- Seals a compressor's head to its valve plate, and separates the inlet air from the outlet air inside the head.
- Datum: the centre of the joint.
- Groove in the valve plate: 3.2 mm wide and 1.6 mm deep, with 0.5 mm radii at its floor.
- The groove's centre line is a rectangle of 47 x 93 mm with 5 mm corners, plus a bar across the middle that halves its length and runs into the long sides with the same 5 mm radii.
- The head's face is flat and closes metal to metal on the plate.
- Pressure: up to 8.8 bar in one half, about atmospheric in the other and outside.
- Temperature: up to 150 °C. Dry air, no oil.
- Fitted by hand; must be replaceable.
- 80,000 a year.

At 150 °C without oil, silicone keeps its spring, so that is the material.

Because the head closes metal to metal, the groove alone sets the squeeze. A section 2 mm high in a 1.6 mm groove is compressed by 20%. It is also 2 mm wide, with 0.8 mm radii that make it nearly round, and fills about 70% of the groove. The rubber therefore has room to bulge sideways and to grow when hot.

Outer ring and middle bar are one piece that follows the groove's centre line. Separate seals would leave a leak path where the bar meets the ring, from 8.8 bar straight into the intake. One piece is also quicker to lay in.

It is compression moulded, parted at mid-height. Any flash then stands at the sides of the section and not on the faces that seal.

CAD program (OpenSCAD, mm):

```openscad
// Head gasket, not yet squeezed. Its underside, z = 0, lies on the groove's floor, 1.6 mm below the joint.

$fn = 96;

GASKET = 2;
ROOM_W = 42;
ROOM_L = 88;

ROUND = 0.4 * GASKET;
ROUND_STEPS = 8;
CORNER_STEPS = $fn / 4;

// Rounded rectangle, counterclockwise from the middle of its front side.
function outline(w, l, r) =
    let (half = [
        [0, -l / 2],
        for (side = [-1, 1], i = [0:CORNER_STEPS])
            let (a = 90 * (i / CORNER_STEPS + (side - 1) / 2))
                [w / 2 - r + r * cos(a), side * (l / 2 - r) + r * sin(a)]
    ])
    [for (turn = [1, -1], p = half) turn * p];

// Rounded edges of a wall, from bottom to top, as [inset, z].
function wall_profile() =
    let (arc = [
        for (i = [0:ROUND_STEPS])
            let (a = 90 * i / ROUND_STEPS)
                [ROUND * (1 - sin(a)), ROUND * (1 - cos(a))]
    ])
    concat(arc, [for (i = [ROUND_STEPS:-1:0]) [arc[i][0], GASKET - arc[i][1]]]);

function reversed(v) = [for (i = [len(v) - 1:-1:0]) v[i]];

// Runs round the inlet chamber and round the outlet chamber.
module gasket_plate(width) {
    w = ROOM_W + 5;
    length = ROOM_L + 5;

    // Each wall: width, length, corner radius, y of its centre, direction of its inset
    walls = [
        [w + width, length + width, 5 + width / 2, 0, -1],
        [w - width, length / 2 - width, 5 - width / 2, -length / 4, 1],
        [w - width, length / 2 - width, 5 - width / 2, length / 4, 1]
    ];

    profile = wall_profile();
    levels = len(profile);
    half = 2 * CORNER_STEPS + 3;
    count = 2 * half;

    function at(wall, level, k) = (wall * levels + level) * count + k % count;

    points = [
        for (s = walls, p = profile)
            let (d = s[4] * p[0])
                for (q = outline(s[0] + 2 * d, s[1] + 2 * d, s[2] + d))
                    [q[0], q[1] + s[3], p[1]]
    ];

    sides = [
        for (j = [0:2], i = [0:levels - 2], k = [0:count - 1])
            let (
                a = at(j, i, k),
                b = at(j, i + 1, k),
                c = at(j, i + 1, k + 1),
                d = at(j, i, k + 1)
            )
            for (t = [[a, b, c], [a, c, d]])
                j == 0 ? t : reversed(t)
    ];

    // Right and left half of a flat face, which meet at x = 0
    function flat(level) = [
        for (s = [0, 1])
            concat(
                [for (k = [half:-1:0]) at(0, level, k + s * half)],
                [for (j = s == 0 ? [1, 2] : [2, 1], k = [0:half])
                    at(j, level, k + s * half)]
            )
    ];

    bottom = [for (f = flat(0)) reversed(f)];
    top = flat(levels - 1);

    polyhedron(points = points, faces = concat(sides, bottom, top), convexity = 6);
}

gasket_plate(GASKET);
```
